A glove reads finger bend by the light lost in a soft guide on the back of the finger. This is the guide for index, middle and ring finger; 300 a year.

Stations run along the guide from its detector end.
- At 0 and at 144 mm sit housings, 9 and 8 mm wide. Each has jaws 4.5 long and 4.8 apart over and under the guide, with barbs 0.6 high cresting 3.05 to 3.35 in. From each a 3 mm round-nosed optic stands out 2.5.
- Clips grip at 16 and 125: slot 14.9 × 4.8, with a ridge 2.6 long standing in 1.3 at the sides and 0.4 above and below.
- Between them it slides through a throat of 15.6 × 6.1.
- At rest the finger is straight to 87, turns down 21 degrees by 121, then runs straight.
- It bends to a 15 mm radius, carries 4.2 N and slides over skin at a friction of 0.3 or less.

The guide must be clear, bend tightly and stretch little at 4.2 N. Optical silicone of 35 Shore A, cast in a closed mould in the finger's resting curve, does that. At 15 × 5 mm, 4.2 N over 61 mm² is 0.07 MPa, about 6% stretch.

A slip coat goes on the underside and edges. On top, two rails 2 mm wide stand beside a channel 1.3 deep. The twelve domes in it end 0.1 below the rails, so they stay off the sliding clip.

A notch 1 mm deep in each edge at 16 and 125 takes the clips' ridges. Grooves 0.6 deep take the barbs. The optics' pockets are 2.6 across and 2.3 deep, so the rubber grips each dome and presses on its nose. Prongs 2.5 long centre the detector's housing and cheeks 4.5 long the lamp's, where the guide narrows to 12.

The part in FreeCAD (millimetres):

```python
"""Finger strip."""

import math
import FreeCAD as App
import Part
from FreeCAD import Vector

STRIP_W, STRIP_T = 15, 5
RAIL_W, CHANNEL_DEPTH, CHANNEL_MARGIN = 2, 1.3, 1  # two rails on top keep the lenses, which are sunk between them, off the middle clip
LENS_D, LENS_H = 7, 1.2
PRONG_L, NOSE_L = 2.5, 12  # the fork that centres the root housing, and the taper at the tip
NOTCH_DEPTH, NOTCH_R = 1, 0.6  # a notch in each edge locks the strip in its root and outer clips
POCKET_D = 2.6  # grips the dome of a T-1 (3 mm) lamp or detector and couples its light
LENGTH, CURVES = 144, ((87, 0), (34, 21))
ROOT, OUTER = 16, 125
LENSES, NOSE = (16.5, 10.3, 12), (12, 4.5)
ROOT_HOUSING, TIP_HOUSING, JAW_L = (12.5, 9, 8.2), (6, 8, 7.2), 4.5
BARB_FROM = 2.6
BARB_LAND = 0.3
BARB_H = 0.6
T1_D = 3
T1_L = 5.2
T1_SUNK = 2.7


def station(s):
    """The place s along the strip. Its curves are a list of (length, bend); a positive bend curves down."""
    x = z = slope = 0
    left = s
    for length, bend in (*CURVES, (math.inf, 0)):
        run = min(left, length)
        turn = math.radians(bend) * run / length
        chord = 2 * run / turn * math.sin(turn / 2) if turn else run
        x, z = x + chord * math.cos(slope + turn / 2), z - chord * math.sin(slope + turn / 2)
        slope, left = slope + turn, left - run
    return App.Placement(Vector(x, 0, z), App.Rotation(Vector(0, 1, 0), math.degrees(slope)))


def polygon(*points):
    return Part.Face(Part.makePolygon([*points, points[0]]))


def extrude_both(face, way):
    return face.translated(way * -1).extrude(way * 2)


def with_mirrored(solid, normal):
    return [solid, solid.mirror(Vector(0, 0, 0), normal)]


def ribbon(start, end, low, high):
    """The side view of a band that follows the strip, between two heights over it."""
    knots = [start, CURVES[0][0], sum(length for length, _ in CURVES), end]

    def point(s, height):
        return station(s).multVec(Vector(0, 0, height))

    edges = []
    for height in (low, high):
        for a, b in zip(knots, knots[1:]):
            first, middle, last = (point(s, height) for s in (a, (a + b) / 2, b))
            if (middle - (first + last) * 0.5).Length < 1e-6:
                edges.append(Part.LineSegment(first, last).toShape())
            else:
                edges.append(Part.Arc(first, middle, last).toShape())
    for s in (start, end):
        edges.append(Part.LineSegment(point(s, low), point(s, high)).toShape())
    return Part.Face(Part.Wire(Part.sortEdges(edges)[0]))


def barbs(gap, width):
    """The two barbs that stand in from jaws so far apart, each with a steep back and a long lead-in."""
    crest, back = gap / 2 - BARB_H, BARB_FROM + 0.75 * BARB_H
    side_view = polygon(
        Vector(BARB_FROM, 0, gap / 2),
        Vector(back, 0, crest),
        Vector(back + BARB_LAND, 0, crest),
        Vector(JAW_L, 0, gap / 2),
    )
    return with_mirrored(extrude_both(side_view, Vector(0, width / 2, 0)), Vector(0, 0, 1))


def lens():
    """A spherical dome, rooted a little under the channel's floor."""
    radius = (LENS_D ** 2 / 4 + LENS_H ** 2) / (2 * LENS_H)
    root_angle = math.degrees(math.asin((radius - LENS_H - LENS_H / 3) / radius))
    return Part.makeSphere(radius, Vector(0, 0, LENS_H - radius), Vector(0, 0, 1), root_angle, 90, 360)


def optic_body(diameter):
    """The round-nosed body of a T-1 package, as it stands out of its housing."""
    back, front = -T1_SUNK, T1_L - (T1_D - diameter) / 2 - T1_SUNK
    r = diameter / 2
    fillet = r - 0.1
    a, b = Vector(back, 0, 0), Vector(back, r, 0)
    c, d = Vector(front - fillet, r, 0), Vector(front, r - fillet, 0)
    e = Vector(front, 0, 0)
    middle = Vector(front - fillet + fillet / math.sqrt(2), r - fillet + fillet / math.sqrt(2), 0)
    half = Part.Wire([
        Part.LineSegment(a, b).toShape(),
        Part.LineSegment(b, c).toShape(),
        Part.Arc(c, middle, d).toShape(),
        Part.LineSegment(d, e).toShape(),
        Part.LineSegment(e, a).toShape(),
    ])
    return Part.Face(half).revolve(Vector(0, 0, 0), Vector(1, 0, 0), 360)


def notches():
    """The V notches in both edges, each with a rounded bottom."""
    flank = NOTCH_DEPTH + NOTCH_R * (math.sqrt(2) - 1)
    bottom = STRIP_W / 2 - NOTCH_DEPTH
    x = NOTCH_R / math.sqrt(2)
    y = bottom + NOTCH_R - x
    left, right = Vector(-2 * flank, STRIP_W / 2 + flank, 0), Vector(2 * flank, STRIP_W / 2 + flank, 0)
    outline = Part.Wire([
        Part.LineSegment(left, Vector(-x, y, 0)).toShape(),
        Part.Arc(Vector(-x, y, 0), Vector(0, bottom, 0), Vector(x, y, 0)).toShape(),
        Part.LineSegment(Vector(x, y, 0), right).toShape(),
        Part.LineSegment(right, left).toShape(),
    ])
    return with_mirrored(extrude_both(Part.Face(outline), Vector(0, 0, STRIP_T)), Vector(0, 1, 0))


def placed(shapes, place):
    return [shape.transformed(place.toMatrix()) for shape in shapes]


# Cast in the resting curve of its digit
# The housings at both ends of the strip each face +x, into the strip
root = App.Placement()
tip = station(LENGTH) * App.Placement(Vector(0, 0, 0), App.Rotation(Vector(0, 0, 1), 180))
nose_w, cheek = NOSE
floor = STRIP_T / 2 - CHANNEL_DEPTH
first, pitch, count = LENSES

strip = extrude_both(ribbon(-PRONG_L, LENGTH + cheek, -STRIP_T / 2, STRIP_T / 2), Vector(0, STRIP_W / 2, 0))
channel = ribbon(JAW_L + CHANNEL_MARGIN, LENGTH - JAW_L - CHANNEL_MARGIN, floor, STRIP_T)
strip = strip.cut(extrude_both(channel, Vector(0, STRIP_W / 2 - RAIL_W, 0)))

lenses = []
for k in range(count):
    seat = station(first + k * pitch) * App.Placement(Vector(0, 0, floor), App.Rotation())
    lenses += placed([lens()], seat)
strip = strip.multiFuse(lenses)

cuts = []
for s in (ROOT, OUTER):
    cuts += placed(notches(), station(s))
taper = polygon(
    Vector(-cheek, nose_w / 2, 0),
    Vector(NOSE_L - cheek, STRIP_W / 2, 0),
    Vector(-cheek, STRIP_W / 2, 0),
)
cuts += placed(with_mirrored(extrude_both(taper, Vector(0, 0, STRIP_T)), Vector(0, 1, 0)), tip)
for place, (_, width, _) in ((root, ROOT_HOUSING), (tip, TIP_HOUSING)):
    housing = Part.makeBox(NOSE_L, width, 2 * STRIP_T, Vector(-NOSE_L, -width / 2, -STRIP_T))
    cuts += placed([*barbs(STRIP_T, width), housing, optic_body(POCKET_D)], place)

result = strip.cut(cuts).removeSplitter()
Part.show(result)
```
